A wafer robot's round body is covered by a springy sheet, 0.6 mm thick and 200 mm in outside diameter, that stands on a flat base plate. Two identical pieces round its foot keep the sheet from springing outward. This brief is for one of them.

Angles are from the body's axis, heights from the base plate.
- Together the pieces surround the foot, except at a connector block centred on 0°. The block is 60 mm wide and reaches from 93 to 105 mm from the axis.
- Clips at 32° and 120° hold one piece, clips at 241° and 336° the other. Each presses down at a height of 4 mm, and has a wall at a radius of 104.3 mm.
- A 288 mm flange above stops anything from being lifted off. Each piece must come away sideways once its clips are taken off; while they are only loosened, their walls and screws still bar its way.
- Clean room air; 120 pieces a year.

The piece only has to stand close outside the sheet and fit under two clips, so a bent rod is enough. Rod of 4 mm fills the clips' height. Bent to a centre-line radius of 102.2 mm, it clears the sheet by 0.2 mm and the clips' walls by 0.1.

The arc is 159.8°. Because that is less than half a circle, the piece slides off sideways without being spread. A single ring with one gap at the connector would have an opening of only about 69 mm, and could not pass a 200 mm body.

Two such arcs leave 40° free at the connector block and 0.7 mm between their other ends. The rod's ends then stand about 4 mm clear of the block. Both pieces are alike, so one bending set-up makes them all.

Stainless 304 bends well and needs only passivating for clean air.

The part in CadQuery (millimetres):

```python
"""Foot ring. One half of the ring round the sheet's foot: each comes off sideways when its two clips are taken off.

The origin is on the body's axis at the rod's mid-height, 2 mm above the base plate. The arc is drawn from 0°; in place one piece begins at 20° and the other at 180.2°.
"""

import cadquery as cq

DRUM_D = 200
RING_WIRE, RING_GAP, RING_SPLIT = 4, 40, 0.4
RING_R = DRUM_D / 2 + RING_WIRE / 2 + 0.2
RING_ARC = (360 - RING_GAP - RING_SPLIT) / 2

ring = (
    cq.Workplane("XZ")
    .moveTo(RING_R, 0)
    .circle(RING_WIRE / 2)
    .revolve(RING_ARC, (0, 0, 0), (0, 1, 0))
)

result = ring
```
